Hanging under a moving cable arm, this box joins a carriage's thin leads to two chain cables and pulls the chain. 400 a year.

x along the travel from the arm's middle, y outward from the stage's side, z from the table.
- Arm: underside at z = 66.5, 38 wide, ends at y = 88. M3 screws come down at x = ±13.5, y = 64, reaching 6.5 mm in. Leads drop from a 19 mm wide duct that ends at y = 72.
- Chain end: bolts to a face at y = 94 with two M3 screws at x = −14, z = 18 and 46, reaching 8.5 mm in. It pulls with about 17 N along x.
- Two 6 mm cables leave outward at x = 7.5, z = 24.5 and 32.5, through a grommet for a 17 × 10 mm slot in a 3 mm wall.
- Inside: a 36 × 25 mm board on 15 mm standoffs, a plug 22 × 13 × 23 mm, an earth screw.
- The fixed chain run reaches y = 23.5.

It must open for service with the arm in place.

The box is structure as well as housing, so I mill it from 6061; 400 a year would not repay a casting tool.

It opens to one side, along the travel, so board and plug can be reached with the arm in place. Outside it is 36 × 63 × 58.5 mm with the chain's pad, and it passes the fixed chain run with 7.5 mm to spare.

The closed side is a floor 8 mm thick. It carries the threads for standoffs, plug and earth. The chain's screws also run into its edge, by way of a 6 mm pad that brings the face out to y = 94; a 3 mm wall could not hold them.

The cavity is 28 mm deep, enough for the 23 mm plug and for the board on its standoffs. The far wall is 3 mm to suit the grommet. A roof of 7 mm takes one of the arm's screws and the floor takes the other. A slot in the roof lets the leads in.

The part in CadQuery (millimetres):

```python
"""Drop box. Hangs under the arm, holds the interface board and the motor's plug, and pulls the chain."""

import math
import cadquery as cq

PITCH = {2.5: 0.45, 3: 0.5, 4: 0.7, 5: 0.8, 6: 1.0}
TAP_DRILL = {2.5: 2.05, 3: 2.5, 4: 3.3, 5: 4.2, 6: 5.0}
DRILL_POINT = 140
FLANGE_UNDER = 66.5
ARM_WIDTH = 38
ARM_LENGTH = 88
ARM_SCREW_X = 13.5
BOX_SCREW_Y = 64
BOX_SIDE_HOLES = ((44, 57), (62, 48))
DUCT_WIDTH = 19
DUCT_END = 72
DUCT_CORNER = 4.5
BOX_NEAR, BOX_UNDER, BOX_WALL, BOX_FLOOR, BOX_SILL, BOX_ROOF, BOX_CORNER, LID = 31, 8, 3, 8, 6, 7, 5.5, 2
LID_SCREWS_Y, BOX_THREAD, PAD_THREAD = (40, 79), 5, 10
GROMMET_X = 7.5
GROMMET = (17, 10)
INTERFACE_AT = (55, 42.5)
INTERFACE_HOLES = ((-14, -8.5), (7, -8.5))
COUPLER_AT = (57, 21.5)
COUPLER_SCREW = 6
BOX_EARTH = (78, 52)
BOX_LEFT, BOX_RIGHT = -ARM_WIDTH / 2, ARM_WIDTH / 2 - LID
LINK_HEIGHT = 19
LINK_WIDTH = 48
CHAIN_Z = 32
CHAIN_NEAR = 13.5
CHAIN_SPAN = 90
CHAIN_HEAD_X = -32
END_SCREW_X = 18
END_SCREW_Z = 14
GRIP = (10, 38, 7)
PAD_Y = CHAIN_NEAR + CHAIN_SPAN - LINK_HEIGHT / 2
CABLES_Z = 28.5


def both(*values):
    return sorted({way * v for v in values for way in (-1, 1)})


def grid(xs, ys):
    return [(x, y) for y in ys for x in xs]


def drill_depth(size, thread):
    return thread + 2 * PITCH[size]


def tapped(places, size, thread):
    """A blind tapped hole."""
    r, drill_r, depth = size / 2, TAP_DRILL[size] / 2, drill_depth(size, thread)
    tip = depth + drill_r / math.tan(math.radians(DRILL_POINT / 2))
    hole = (
        cq.Workplane("XZ")
        .polyline([(0, 0), (r, 0), (r, -thread), (drill_r, -thread), (drill_r, -depth), (0, -tip)])
        .close()
        .revolve(360, (0, 0), (0, 1))
        .val()
    )
    return places.eachpoint(lambda loc: hole.moved(loc), useLocalCoordinates=True)


def lid_screws():
    return grid(LID_SCREWS_Y, (BOX_UNDER + BOX_SILL / 2, FLANGE_UNDER - BOX_ROOF / 2))


def standoff_places():
    return [(INTERFACE_AT[0] + u, INTERFACE_AT[1] + v) for u, v in INTERFACE_HOLES]


def coupler_screws():
    return [(COUPLER_AT[0] + u, COUPLER_AT[1]) for u in both(COUPLER_SCREW)]


BOX_ROOM = (BOX_NEAR + BOX_WALL, BOX_UNDER + BOX_SILL, ARM_LENGTH - BOX_WALL, FLANGE_UNDER - BOX_ROOF)
BOX_INSIDE = BOX_LEFT + BOX_FLOOR
END_X = CHAIN_HEAD_X + END_SCREW_X

y0, z0, y1, z1 = BOX_ROOM
box = cq.Workplane("XY", origin=(BOX_LEFT, BOX_NEAR, BOX_UNDER)).box(
    BOX_RIGHT - BOX_LEFT, ARM_LENGTH - BOX_NEAR, FLANGE_UNDER - BOX_UNDER, centered=False
)
# pad for the chain's end
pad = cq.Workplane("XY", origin=(END_X, ARM_LENGTH, BOX_UNDER)).box(
    GRIP[0], PAD_Y - ARM_LENGTH, LINK_WIDTH, centered=(True, False, False)
)
room = (
    cq.Workplane("XY", origin=(BOX_INSIDE, y0, z0))
    .box(ARM_WIDTH, y1 - y0, z1 - z0, centered=False)
    .edges("|X")
    .fillet(BOX_CORNER)
)
# the leads come in from above
duct = (
    cq.Workplane("XY", origin=(0, y0, z1 - BOX_CORNER))
    .box(DUCT_WIDTH, DUCT_END - y0, BOX_ROOF + BOX_CORNER, centered=(True, False, False))
    .edges("|Z")
    .fillet(DUCT_CORNER)
)
grommet = cq.Workplane("XZ", origin=(GROMMET_X, ARM_LENGTH, CABLES_Z)).slot2D(*GROMMET, 90).extrude(BOX_WALL)
box = box.union(pad).cut(room).cut(duct).cut(grommet)

top = cq.Workplane("XY", origin=(0, 0, FLANGE_UNDER))
lid_face = cq.Workplane("YZ", origin=(BOX_RIGHT, 0, 0))
inside = cq.Workplane("YZ", origin=(BOX_INSIDE, 0, 0))
left = cq.Workplane("ZY", origin=(BOX_LEFT, 0, 0))
pad_end = cq.Workplane("ZX", origin=(END_X, PAD_Y, CHAIN_Z))

box = (
    box.cut(top.pushPoints([(ARM_SCREW_X, BOX_SCREW_Y)]).circle(3 / 2).extrude(-BOX_ROOF))
    .cut(tapped(top.pushPoints([(-ARM_SCREW_X, BOX_SCREW_Y)]), 3, BOX_ROOF + 1))
    .cut(tapped(lid_face.pushPoints(lid_screws()), 3, BOX_THREAD))
    .cut(tapped(inside.pushPoints([BOX_EARTH]), 3, BOX_THREAD))
    .cut(tapped(left.pushPoints([(z, y) for y, z in BOX_SIDE_HOLES]), 3, BOX_THREAD))
    .cut(tapped(inside.pushPoints(standoff_places() + coupler_screws()), 2.5, BOX_THREAD))
    .cut(tapped(pad_end.pushPoints([(z, 0) for z in both(END_SCREW_Z)]), 3, PAD_THREAD))
)

result = box
```
